Below the ankle ring of a prosthetic foot, a metal stem stands on a sloping pad. We need the smooth shell that encloses it. It carries no body weight; it is filled with liquid potting, which must stay in until cured and then keep water out.

Datum: the ring's underside, on the ankle axis. The ring is 39.6 mm across, with a foot 34 across and 3.5 deep; it may not bear on the shell. The stem is 34 across and flares from 14 mm down to 47 across at 34 down. The pad slopes 38° down rearwards, crosses the axis 19.4 down, and is 45 wide with a nose of 22.5 radius. A bolt head, 16 across, stands square to the pad from 5 to 15 mm above it, centred 7.1 behind the axis at the pad.

The shell is lowered over the stem once the bolt is tight, and glued to the pad; potting and ring follow. A sock slides over it. 3,000 a year.

With potting behind it, the shell needs only enough wall to mould well and hold its shape, so it is 2 mm of ABS, injection moulded in a polished cavity that parts along the lower seam.

The top is a circle 39.8 mm across, to match the ring, and lies 0.2 mm below it. Potting fills that gap, so the ring does not rest on plastic, provided that the shell is glued in its right place. Lower down the outline becomes a D that reaches further to the rear, where the bolt's head and the stem's flare need room, yet stays on the 45 mm pad.

The bore takes the ring's foot with 0.15 mm all round. Four ribs, 1.3 mm thick, stand 0.2 mm off the stem. Ramps below the rear two lead the shell on as it is lowered; the front two end at the pad before their ramps would begin, and rely on the chamfer of the stem's top edge.

The ribs alone do not centre the shell well enough. They stand at 45°, so it can shift 0.2 / cos 45° = 0.28 mm forward or back, which is more than the bore's 0.15 mm. Forward, it also climbs the slope by 0.28 × tan 38° = 0.22 mm and closes the gap under the ring. Closer ribs are no cure: at 0.15 × cos 45° = 0.11 mm off the stem they would stand proud of the bore above them, and catch the mould's core as it draws out downward. So the ring is set on dry while the shell is glued: its foot centres the bore, and the shell is pressed back down the slope against it. That takes up the bore's 0.15 mm and lowers the shell by 0.15 × tan 38° = 0.12 mm, so the gap opens to about 0.3 mm. It must be open all round before the ring comes off for the potting. At the pad the edge turns under by 0.7 mm over a height of 1 mm, which leaves a groove for the bead of glue.

The part in FreeCAD (millimetres):

```python
"""Wedge."""

import FreeCAD as App
import Part
from FreeCAD import Vector
from math import cos, radians, sin, tan

PAD_SLOPE = 38
PAD_THICK = 11.5
PAD_HEIGHT = 106.5  # of its underside over the floor, on the ankle axis
COLLAR_TOP = 146.5
DOME_HEIGHT = 6
RING_GAP = 0.2  # over the wedge and full of potting, so that the ring bears on the stem's shoulder alone
STEM_DIA = 34
WEDGE_ROWS = [(RING_GAP, 19.9, 19.9, 19.9, 2), (2.5, 20.9, 21.2, 21.2, 2.05), (6, 21.4, 22, 22.5, 2.15), (11, 21.7, 22.3, 23.6, 2.3),
              (17, 21.9, 22.5, 24.5, 2.45), (24, 22.1, 22.7, 25.4, 2.6), (31, 22.3, 22.9, 26.2, 2.7), (38, 22.5, 23.1, 26.9, 2.75),
              (45, 22.7, 23.3, 27.5, 2.8)]
SEAM, SEAM_HEIGHT = 0.7, 1  # the wedge's edge turns under, which leaves a groove along the pad
WEDGE_WALL, WEDGE_PLAY = 2, 0.15
GUIDE, GUIDE_PLAY, GUIDE_LENGTH = 1.3, 0.2, 8  # four ribs round the stem. They only guide the shell: the ring, set on dry, centres it for gluing
RIB_DRAFT = 0.5
PAD = App.Placement(Vector(0, 0, PAD_HEIGHT), App.Rotation(Vector(1, 0, 0), -PAD_SLOPE))
SEAT = PAD * App.Placement(Vector(0, 0, PAD_THICK), App.Rotation())
RING = App.Placement(Vector(0, 0, COLLAR_TOP - DOME_HEIGHT), App.Rotation())


def seat_plane(frame):
    """The top of the pad, in a piece's own frame."""
    return frame.inverse() * SEAT


def wedge_body(inset=0):
    """The wedge's outside, or a face so far within it, round at the ring and D-shaped lower down, before the pad's slope cuts it."""
    sections = []
    for depth, half, front, rear, full in WEDGE_ROWS[inset >= WEDGE_WALL:]:
        points = []
        for angle in map(radians, range(90, 450, 15)):
            reach, power = (rear, full) if sin(angle) > 0 else (front, 2)
            radius = (abs(cos(angle) / half) ** power + abs(sin(angle) / reach) ** power) ** (-1 / power) - inset
            points.append(Vector(radius * cos(angle), radius * sin(angle), -depth))
        curve = Part.BSplineCurve()
        curve.interpolate(Points=points, PeriodicFlag=True)
        sections.append(Part.Wire([curve.toShape()]))
    return Part.makeLoft(sections, True, False, False, 8)


def wedge_above(inset, height):
    """The wedge's body, set in by so much, from a height over the pad upward."""
    size = 100
    space = Part.makeBox(size, size, size, Vector(-size / 2, -size / 2, height))
    return wedge_body(inset).common(space.transformed(seat_plane(RING).toMatrix()))


def wedge_rim(inset, height):
    """The wedge's outline, set in by so much, at a height over the pad."""
    flats = [f for f in wedge_above(inset, height).Faces if isinstance(f.Surface, Part.Plane)]
    return min(flats, key=lambda f: f.CenterOfMass.z).OuterWire


def wedge_lip():
    """The wedge's lower edge, which turns under toward the pad."""
    return Part.makeLoft([wedge_rim(SEAM, 0), wedge_rim(0, SEAM_HEIGHT)], True, True)


def rib_outline(radius, z):
    """A rib's slot-shaped section along +x, with ends of the given radius."""
    inner = STEM_DIA / 2 + GUIDE_PLAY + GUIDE / 2
    outer = inner + GUIDE_LENGTH - GUIDE
    a, b = Vector(inner, radius, z), Vector(inner, -radius, z)
    c, d = Vector(outer, -radius, z), Vector(outer, radius, z)
    return Part.Wire([
        Part.Arc(a, Vector(inner - radius, 0, z), b).toShape(),
        Part.LineSegment(b, c).toShape(),
        Part.Arc(c, Vector(outer + radius, 0, z), d).toShape(),
        Part.LineSegment(d, a).toShape(),
    ])


def wedge_room():
    # The hollow over the stem and the bolt's head, less four ribs, and the bore for the ring's foot. Ramps lead the rear ribs onto the stem; the pad's slope cuts the front ones off above theirs
    top, stem = -WEDGE_ROWS[1][0], STEM_DIA / 2
    length = 2 * GUIDE_LENGTH
    rib = Part.makeLoft([rib_outline(GUIDE / 2, top),
                         rib_outline(GUIDE / 2 - length * tan(radians(RIB_DRAFT)), top - length)], True, True)
    ramp = Part.makeCone(stem + GUIDE_LENGTH + 1, stem, GUIDE_LENGTH + 1, Vector(0, 0, top - 2 * GUIDE_LENGTH - 1))
    ribs = [rib.rotated(Vector(0, 0, 0), Vector(0, 0, 1), angle).cut(ramp) for angle in (45, 135, 225, 315)]

    room = wedge_body(WEDGE_WALL)
    room = room.makeFillet(WEDGE_WALL / 2, [e for e in room.Edges if e.CenterOfMass.z > top - 0.01])
    room = room.cut(ribs)
    bore = Part.makeCylinder(stem + WEDGE_PLAY, -top - RING_GAP, Vector(0, 0, top))
    return room.fuse(bore)


def make_wedge():
    """The glossy shell between ring and pad. It goes on after the bolt and shuts its head in; the stem within bears the load."""
    wedge = wedge_above(0, SEAM_HEIGHT).fuse(wedge_lip())
    return wedge.cut(wedge_room())


result = make_wedge()
Part.show(result)
```
